- One of two cushions between a drone's frame plate and the battery slung under it.
- Datum: the plate's underside at the craft's centre, x to the tail. The two sit in mirrored places, ahead of the centre and behind it.
- The battery's top, 18 mm wide, is held 5.5 mm below the plate by two rubber bands, which press each cushion with 5 N.
- The bands run down at y = ±6.5 from the plate, outside the cushion.
- With the battery off, a USB plug 8.5 mm thick comes up at x = 0, between the two.
- Screw heads begin 16.6 mm from the centre and stand 0.8 mm below the plate; a socket stands 1.1 mm below it. The battery must never touch either.
- The battery's weight lies mostly over the rear cushion, where an inverted landing raises the load to 16 N.
- It must stay on the plate when the battery is changed.
- 8,000 a year.

A pouch battery wants a soft, wide seat that also grips it, so I use firm EVA foam with adhesive on its upper face. A plain block die-cut from 6 mm sheet is enough.

It is 12 mm wide, which fits between the bands' 13 mm, and 6 mm long. Centred 7.5 mm from the middle, a pair leaves 9 mm between them for the 8.5 mm plug. The corners have a 1 mm radius.

The bands squeeze the foam from 6 to about 5.5 mm, so it keeps pressing on the battery. Over 71 mm² the 5 N is 0.07 MPa, and 16 N in a landing is 0.23 MPa. The landing load falls mostly on the rear pad, so the battery tilts. At the bands' rate of 0.1 mm per newton, 16 N brings that pad to 4.4 mm while the front one stays near 5.5 mm; at the far side of the rear screw head, 19.4 mm from the centre, the battery then lies 3.5 mm from the plate. Even with the rear pad at half its thickness it would lie 1.0 mm from the plate there, which clears the 0.8 mm head by only 0.2 mm; the socket, between the pads, has more room.

CAD program (FreeCAD, mm):

```python
"""Battery pad. Origin at the centre of the lower face, which rests on the battery; z runs up to the adhesive face on the plate, x to the tail."""

import FreeCAD as App
import Part
from FreeCAD import Vector

FOAM_L = 6
FOAM_W = 12
FOAM_T = 6

pad = Part.makeBox(FOAM_L, FOAM_W, FOAM_T, Vector(-FOAM_L / 2, -FOAM_W / 2, 0))
upright = [e for e in pad.Edges if abs(e.CenterOfMass.z - FOAM_T / 2) < 1e-6]
pad = pad.makeFillet(1, upright)

result = pad
Part.show(result)
```
